The frame is the main bone of a prosthetic thumb and houses its drive; it carries 94 N across the thumb, 61 mm from the pivot, and 630 N of worm thrust, in 150 hands a year. With x along the thumb and z to its back, it pivots at (0, 0) and holds the end joint at (56, 12), both on 3 mm pins through bushes 12.1 mm long, and runs round a fixed wheel 5 mm wide with a pitch radius of 9 mm, whose carrier has stop faces that meet the frame at z 6.8. The worm lies along x at z 12.6 between two 9 x 4 mm thrust bearings (inner faces at x ±5.6) and radial bearings of 7 x 2 mm, the front one ending at x 11.8; an M10 x 0.5 plug closes the rear at x -15, and a gearmotor 12 mm across and 31 mm long, with an M6 x 0.5 nose, seats at x 15. Covers fix with M1.6 screws.

Bearings, gear and joints must stay in line under load, so the frame is one piece, milled from 7075-T6 and nickel plated.

A solid case round the worm runs on into two rails that reach the end joint. The rails stand 12.2 mm apart, which leaves 0.1 mm beside the bushes and lets the 12 mm motor lie between them. Each rail is 2.4 mm thick and 8 mm deep. At x 25, where they first have only that depth, the bending stress is 94 x 36 / 51 = 66 MPa.

All bearing seats, the plug thread and the motor thread lie on one line: 9.02 mm from the rear, then 7 mm, then M6. The case's flat underside at z 6.8 serves as the stop face. A window 6 mm wide in it lets the wheel reach the worm.

A cutter leaves round corners where the case meets the rails. Two reliefs there let the motor's face seat flat.

The model, in build123d:

```python
"""Thumb frame."""

import math
from collections import namedtuple
from build123d import *

Bore = namedtuple("Bore", "at way d depth kind blind pitch", defaults=("drill", False, None))
NY = (0, -1, 0)
COARSE = {1.6: 0.35, 2: 0.4, 2.5: 0.45, 3: 0.5, 4: 0.7}
FINE = 0.5  # pitch of the motor noses and worm plugs
LEAD_IN = 0.3
FLAT_FLOOR = 6  # blind holes from this size have a flat floor
PIVOT_PRESS = 2.99


def polar(r, angle, u=0, v=0):
    return u + r * math.cos(math.radians(angle)), v + r * math.sin(math.radians(angle))


BEARING_OD = 9
THRUST_W = 4
NOSE_D = 6
MODULE = 0.6
TEETH = 30
WORM_PITCH_D = 7.2
WORM_Z = (MODULE * TEETH + WORM_PITCH_D) / 2
WORM_SHOULDER = 5.6
RADIAL_OD, RADIAL_W = 7, 2  # MR74, which floats on its journal
WORM_SEAT = WORM_SHOULDER + THRUST_W
WORM_END = WORM_SEAT + 0.2 + RADIAL_W
CASE_REAR, CASE_FRONT, CASE_LOW, CASE_TOP, WINDOW_HALF, WINDOW_TOP = -15, 15, 6.8, 19, 8.3, 10.5
PLUG_D = 10
THUMB_JOINT = (56, 12)
FRAME, RAIL, RAIL_LOW, RAIL_TOP, FRAME_R = 8.5, 6.1, 8, 16, 4
SADDLE_SCREWS, SLEEVE_SCREW = (4, 17), 34


def worm_case_holes(place):
    """Bearing seats, which are sliding fits, plug thread and motor thread of a worm drive."""
    at, way = lambda x: tuple((place * Pos(x, 0, WORM_Z)).position), tuple(place.x_axis.direction)
    return [
        Bore(at(WORM_END), way, NOSE_D, CASE_FRONT - WORM_END, "tap", False, FINE),
        Bore(at(WORM_SEAT), way, RADIAL_OD, WORM_END - WORM_SEAT, "ream", True),
        Bore(at(CASE_REAR), way, BEARING_OD + 0.02, WORM_SEAT - CASE_REAR, "ream", True),
        Bore(at(CASE_REAR), way, PLUG_D, 3.3, "tap", True, FINE),
    ]


FRAME_HOLES = [
    *worm_case_holes(Pos()),
    *[Bore((x, FRAME, z), NY, PIVOT_PRESS, 2 * FRAME, "ream") for x, z in ((0, 0), THUMB_JOINT)],
    *[Bore((x, side * FRAME, WORM_Z), (0, -side, 0), 1.6, 4.3, "tap") for x in SADDLE_SCREWS for side in (1, -1)],
    Bore((SLEEVE_SCREW, FRAME, THUMB_JOINT[1]), NY, 1.6, FRAME - RAIL, "tap"),
]
ADD, CUT, KEEP = Mode.ADD, Mode.SUBTRACT, Mode.INTERSECT


def belt(*corners):
    """A sketch whose edge runs anticlockwise round circles (u, v, r): r > 0 bulges, r < 0 is hollow, none is a sharp corner."""
    corners = [(*c, 0)[:3] for c in corners]
    legs, edges = [], []
    for (u0, v0, r0), (u1, v1, r1) in zip(corners, corners[1:] + corners[:1]):
        out = math.degrees(math.atan2(v1 - v0, u1 - u0) - math.acos((r0 - r1) / math.hypot(u1 - u0, v1 - v0)))
        legs.append((out, polar(r0, out, u0, v0), polar(r1, out, u1, v1)))
    for (u, v, r), (before, _, start), (after, end, onward) in zip(corners, legs[-1:] + legs, legs):
        if r:
            sweep_angle = (after - before) % 360 if r > 0 else -((before - after) % 360)
            edges.append(Edge.make_three_point_arc(start, polar(r, before + sweep_angle / 2, u, v), end))
        edges.append(Edge.make_line(end, onward))
    return Face(Wire(edges))


def rounded(*corners):
    """An anticlockwise polygon; a third number rounds that corner."""
    spots, circles = [Vector(*c[:2]) for c in corners], []
    for before, here, after, corner in zip(spots[-1:] + spots, spots, spots[1:] + spots[:1], corners):
        r, a, b = (*corner, 0)[2], (before - here).normalized(), (after - here).normalized()
        centre = here + (a + b) * (r / abs(a.cross(b).Z)) if r else here
        circles.append((centre.X, centre.Y, math.copysign(r, b.cross(a).Z)))
    return belt(*circles)


def oblong(u0, u1, v0, v1, r=0):
    return rounded((u0, v0, r), (u1, v0, r), (u1, v1, r), (u0, v1, r))


def disc(u, v, r):
    return Face(Wire.make_circle(r, Plane((u, v, 0))))


def arch(half, low, top, r):
    return rounded((-half, low), (half, low), (half, top, r), (-half, top, r))


def across(sketch, y0, y1, mode=ADD, place=Pos()):
    """Extrudes a side view (x, z) along y."""
    return extrude(place * (Plane.XZ.offset(-y0) * sketch), y1 - y0, place.y_axis.direction, mode=mode)


def upward(sketch, z0, z1, mode=ADD, place=Pos()):
    """Extrudes a plan (x, y) along z."""
    return extrude(place * (Plane.XY.offset(z0) * sketch), z1 - z0, place.z_axis.direction, mode=mode)


def along(sketch, x0, x1, mode=ADD, place=Pos()):
    """Extrudes a section (y, z) along x."""
    return extrude(place * (Plane.YZ.offset(x0) * sketch), x1 - x0, place.x_axis.direction, mode=mode)


def turned(profile, mode=ADD, place=Pos()):
    """Revolves a profile of (diameter, z) about z."""
    return revolve(place * Face(Wire.make_polygon([(d / 2, 0, z) for d, z in profile])), place.z_axis, mode=mode)


def aim(at, way):
    """A place whose z points that way."""
    return Location(Plane(at, z_dir=way))


def core(hole):
    """Diameter and depth that are drilled before a hole is tapped or reamed."""
    if hole.kind == "tap":
        pitch = hole.pitch or COARSE[hole.d]
        return hole.d - pitch, hole.depth + 2 * pitch * hole.blind
    if hole.kind == "ream":
        return round(hole.d - 0.2, 1), hole.depth + 0.7 * (hole.blind and hole.d < FLAT_FLOOR)
    return hole.d, hole.depth


def bores(holes):
    """Cuts holes, with a lead-in on those that are reamed, and the core hole below blind ones."""
    for hole in holes:
        if hole.kind == "sink":
            turned([(0, 0), (hole.d, 0), (0, hole.d / 2)], CUT, aim(hole.at, hole.way))
            continue
        lead = LEAD_IN * (hole.kind == "ream") * min(1, hole.d / 3)
        d, depth = core(hole)
        mouth = [(hole.d + 2 * lead, 0), (hole.d, lead)] if lead else [(hole.d, 0)]
        floor = [(d, hole.depth), (d, depth), (0, depth + 0.3 * d * (d < FLAT_FLOOR))] if depth > hole.depth else [(0, hole.depth)]
        turned([(0, 0), *mouth, (hole.d, hole.depth), *floor], CUT, aim(hole.at, hole.way))


x, z = THUMB_JOINT
with BuildPart() as frame:
    side = belt((CASE_REAR, CASE_LOW), (-11, CASE_LOW - 3.2, -3.2), (0, 0, 6), (20, RAIL_LOW - 6, -6), (x, z, RAIL_TOP - z), (25, RAIL_TOP + 6, -6), (18, CASE_TOP), (CASE_REAR, CASE_TOP))
    across(side, -FRAME, FRAME)
    along(arch(FRAME, -10, CASE_TOP, FRAME_R), CASE_REAR, x + 10, KEEP)
    across(belt((-20, -10), (x + 10, -10), (x + 10, 25), (CASE_FRONT, 25), (CASE_FRONT, CASE_LOW), (-20, CASE_LOW)), -RAIL, RAIL, CUT)
    for y in (-RAIL + 1.5, RAIL - 1.5):
        upward(disc(CASE_FRONT + 1.5, y, 2.15), -10, 25, CUT)  # corner reliefs for the motor's face
    upward(oblong(-WINDOW_HALF, WINDOW_HALF, -3, 3, 2.1), CASE_LOW, WINDOW_TOP, CUT)
    bores(FRAME_HOLES)

result = frame.part
```
